Design the plain bearing for a vertical slide that lifts the icing head at up to 10 mm/s. Four go into each machine, 200 a year.

It runs on a hardened 10 mm rod and sits in a milled HDPE block, one at each end of a bore 64 mm long. The rod's axis is only 10 mm from the block's rear face, so keep the seat slim. The block has a recess 1.2 mm deep and 15.4 mm across round each bore, and its end face is a travel stop: the bearing must stay below it.

Each bearing carries up to about 230 N sideways, if the nozzle is driven sideways into something on the table. In normal work it is under 20 N. Sideways shake moves the nozzle, so keep the play under 0.1 mm. The bearing will be oiled by hand. It must not creep out of the plastic over the years.

Speed and load are low: 230 N on a 10 mm bore 19 mm long is 1.2 MPa. An oiled phosphor bronze sleeve handles that, and I can turn, knurl and bore it in one chucking, which keeps bore and outside concentric.

The bore is 10.06 mm, so the play is 0.06 mm. The wall is only 1 mm, for an outside of 12 mm, or 12.3 mm over the knurl; that leaves 3.85 mm of plastic to the block's rear face.

HDPE relaxes round a smooth press fit and would let it creep loose: a smooth 12 mm is only 0.03 mm over the block's 11.97 mm bore, and would not hold. The outside is therefore knurled with a pitch of 0.6 mm, rolled up to 12.3 mm over its crests, which bite (12.3 - 11.97) / 2 = 0.165 mm deep all round. A 0.3 mm chamfer starts it in the bore.

The ridges run straight, since diamond points would shave the bore on their way in. To keep the bush from sliding back along its own furrows, two grooves 1 mm wide are turned through the knurl, and a neck under the flange stays plain; the plastic closes in behind each of the three bands. There the ends of 3 x 63 ridges, each 0.15 mm high and 0.3 mm wide at its foot, meet about 4.3 mm2 of plastic. The oiled rod drags at the bush with about 0.15 x 20 = 3 N in normal work, or 0.7 MPa, and with 35 N if the nozzle is driven into something, or 8 MPa. HDPE yields at about 25 MPa.

A flange 15 mm across and 1 mm thick tells the fitter when the bush is home and stops it from being pushed deeper. In the 1.2 mm recess it stays 0.2 mm below the face, so the block, not the bearing, takes the blow at the stop.

The part in FreeCAD (millimetres):

```python
"""Z bush. z = 0 is the flange's underside, 1.2 below the block's end face; +z points out of the block."""

import FreeCAD as App
import Part
from FreeCAD import Vector

BUSH_WALL, BUSH_L, BUSH_EDGE, BUSH_FLANGE, BUSH_LIP = 1, 18, 0.3, 2.5, 1  # the flange stands 2.5 off the rod
BUSH_PLAY = {"X": 0.06, "Y": 0.1, "Z": 0.06}  # Y has more, since its plastic carriage grows 0.1 in 10 K between rods held in wood; the Z rods are held in the same HDPE as their block
Z_ROD_D = 10
KNURL_D, KNURL_RIDGES, KNURL_Z, KNURL_L = 12.3, 63, (-16, -11, -6), 4  # over the crests; ridges round the bush; foot and length of the three bands
KNURL_RIDGE = 0.35  # side of a ridge's square section, which stands on its corner, partly sunk in the wall


def turned(profile):
    """A half section, from (radius, z) points, revolved about z."""
    points = [Vector(x, 0, z) for x, z in profile]
    section = Part.Face(Part.makePolygon(points + points[:1]))
    return section.revolve(Vector(0, 0, 0), Vector(0, 0, 1), 360)


rod_d = Z_ROD_D
play = BUSH_PLAY["Z"]

bore, r, flange = (rod_d + play) / 2, rod_d / 2 + BUSH_WALL, rod_d / 2 + BUSH_FLANGE
liner = turned([(bore, -BUSH_L), (r - BUSH_EDGE, -BUSH_L), (r, BUSH_EDGE - BUSH_L), (r, 0), (flange, 0), (flange, BUSH_LIP), (bore, BUSH_LIP)])

ridges = []
for z in KNURL_Z:  # a straight knurl, 0.6 pitch, rolled on the plain outside; only what stands over that is built
    ridge = Part.makeBox(KNURL_RIDGE, KNURL_RIDGE, KNURL_L)
    ridge.rotate(Vector(0, 0, 0), Vector(0, 0, 1), -45)
    ridge.translate(Vector(KNURL_D / 2 - KNURL_RIDGE * 2**0.5, 0, z))
    for i in range(KNURL_RIDGES):
        ridges.append(ridge.rotated(Vector(0, 0, 0), Vector(0, 0, 1), i * 360 / KNURL_RIDGES))

result = liner.fuse(ridges).removeSplitter()
Part.show(result)
```
